This piece carries one side of a folding rider deck at the back of an armoured vehicle. It joins the deck's pivot to an upright armour plate.

Take the pivot axis as datum, x to the rear, z up.
- The plate's rear face is at x = −52, and its lower edge at z = 42. It is 8 mm thick; on its front face a 20 mm rib stands in line with your piece and carries the deck's moment up to the plate's bolts.
- A hinge bush has a 32 mm spigot, 19 mm long, which an M16 bolt and 56 mm washers clamp into your piece.
- A 20 mm post for a 1,000 N gas spring stands on the inner face at (55, −75).
- The deck's side member, 20 mm thick, turns 1.2 mm away from the inner face, so that face must be flat.

With two riders near the deck's far edge the pivot pushes down with 36 kN. Road dirt and washing-down are daily. Make 24 a year.

The pivot hangs below the armour plate's edge, so the piece must reach up past that edge to find something to hold. I carry it to z = 130, which gives 88 mm of height on the plate.

The pivot load acts 52 mm out, so the joint sees 36 kN × 0.052 m = 1.9 kN m. A 20 × 88 mm section has 25,800 mm³, which makes 72 MPa, plus 20 MPa of shear. The side member also pushes 21 mm inboard of the lug's middle, and that twist adds about 75 MPa of shear. S355 plate of 20 mm, laser-cut and fully welded, keeps a factor of nearly two.

Twenty millimetres also suits the 19 mm spigot: the bolt clamps the lug, and the spigot cannot bottom first. Its hole is drilled and reamed to 32 mm, because the deck swings on that bush. From its centre to the nearest edge is about 47 mm, so the washers bear fully.

A tail runs down and back to carry the spring post. Pivot and post share one plate, but the cutting leaves no hole for the post: a jig on the pivot's reamed hole and against the lug's straight front edge must hold it at (55, −75) for welding.

The part in build123d (millimetres):

```python
"""Deck hinge lug. x and z are the vehicle's: the pivot's axis lies at x = 1800, z = 408, and y = 0 is the middle of the thickness."""

import math
from build123d import *

SHIELD_X = 1740
SHIELD_T = 8
STEP_PIVOT = (1800, 408)
STEP_LUG_T = 20
STEP_SPIGOT_D = 32
DECK_SPRING_PINS = [(405, -5), (55, -75)]


def rounded(corners):
    """A closed outline through corners (u, v), or (u, v, radius) where the corner is rounded."""
    runs = []
    for before, here, after in zip([corners[-1], *corners[:-1]], corners, [*corners[1:], corners[0]]):
        at = Vector(*here[:2])
        back, on = ((Vector(*p[:2]) - at).normalized() for p in (before, after))
        radius, half = (*here, 0)[2], math.radians(back.get_angle(on) / 2)
        cut = radius / math.tan(half)
        runs.append((at + back * cut, at + (back + on).normalized() * (radius / math.sin(half) - radius), at + on * cut))
    edges = []
    for (start, middle, end), (following, _, _) in zip(runs, [*runs[1:], runs[0]]):
        if (end - start).length > 1e-6:
            edges.append(Edge.make_three_point_arc(start, middle, end))
        if (following - end).length > 1e-6:
            edges.append(Edge.make_line(end, following))
    face = Face(Wire(edges))
    return face if face.normal_at().Z > 0 else -face


def holes(d, *centres):
    with Locations(*centres):
        Circle(d / 2, mode=Mode.SUBTRACT)


SHIELD_BACK = SHIELD_X + SHIELD_T
DECK_PINS = [(STEP_PIVOT[0] + u, STEP_PIVOT[1] + w) for u, w in DECK_SPRING_PINS]

(x, z), (post_x, post_z) = STEP_PIVOT, DECK_PINS[1]
with BuildPart() as lug:
    with BuildSketch(Plane.XZ):
        add(rounded([(SHIELD_BACK, z + 130), (SHIELD_BACK, z - 25, 10), (post_x + 8, post_z - 30, 18), (post_x + 28, post_z + 2, 18), (x + 36, z + 34, 60)]))
        holes(STEP_SPIGOT_D, STEP_PIVOT)
    extrude(amount=STEP_LUG_T / 2, both=True)

result = lug.part
```
